- Task: hang a tray, which carries a mower deck and its junction box, between two upright carrier plates. Two rods share the work, 175 mm apart.
- Carrier plates: 3 mm thick, inner faces 228 mm apart, each with a 9 mm hole for an M8 screw at the rod's axis.
- Tray: its two side walls are 3 mm steel, outer faces 206 mm apart, centred between the plates. The rod passes through both and must be fixed to them.
- Load: deck, box and a tool weigh 540 N in all. Allow three times that for bumps. The rear rod takes 60 % of it, half at each end.
- The plates must come off again for service.
- Outdoors, wet. 80 a year.

The rod is both a hanger and a distance piece: it sets the plates 228 mm apart, so its length is 228 mm and its ends must be square. Bright S235 bar needs no work on its outside. It is cut, faced and tapped at both ends, then welded into the tray and coated with it.

From the tray's wall to the plate is only 11 mm. In a bump each end of the rear rod carries 486 N, so the bending moment is 5.3 N m. A 16 mm bar with an M8 thread in it has 377 mm³, which gives 14 MPa.

Strength would allow a thinner bar; the thread decides. At 16 mm there are 4 mm of steel round the M8. The threads are 22 mm deep, so a 20 mm screw through the plate doesn't reach the bottom.

The part in build123d (millimetres):

```python
"""Cross rod. It stands along z here, with the origin in its middle; on the mower it lies level from plate to plate."""

from build123d import *

SIDES = (1, -1)  # the rod's two ends, at +z and -z
UP = (0, 0, 1)
HIGH = (Align.CENTER, Align.CENTER, Align.MAX)
PITCH = {3: 0.5, 4: 0.7, 5: 0.8, 6: 1, 8: 1.25, 10: 1.5}
TAP_DEPTH = {3: 9, 6: 15, 8: 22, 10: 22}  # blind threads
CARRIER_IN = 114
CROSS_D = 16


def at(point, way=UP, across=None):
    """The place at point whose z axis looks along way."""
    return Plane(point, x_dir=across, z_dir=way).location


def tap(place, d):
    """A blind thread that runs against the z axis of place, with its core hole and drill point."""
    core, deep, drilled = d - PITCH[d], TAP_DEPTH[d], TAP_DEPTH[d] + 3 * PITCH[d]
    with Locations(place):
        Cylinder(d / 2, deep, align=HIGH, mode=Mode.SUBTRACT)
        Cylinder(core / 2, drilled, align=HIGH, mode=Mode.SUBTRACT)
    with Locations(place * Pos(0, 0, -drilled)):
        Cone(0, core / 2, 0.3 * core, align=HIGH, mode=Mode.SUBTRACT)


d = CROSS_D
length = 2 * CARRIER_IN
thread = 8

with BuildPart() as rod:
    Cylinder(d / 2, length)
    chamfer(rod.edges().filter_by(GeomType.CIRCLE), 0.5)
    for s in SIDES:
        tap(at((0, 0, s * length / 2), (0, 0, s)), thread)

result = rod.part
```
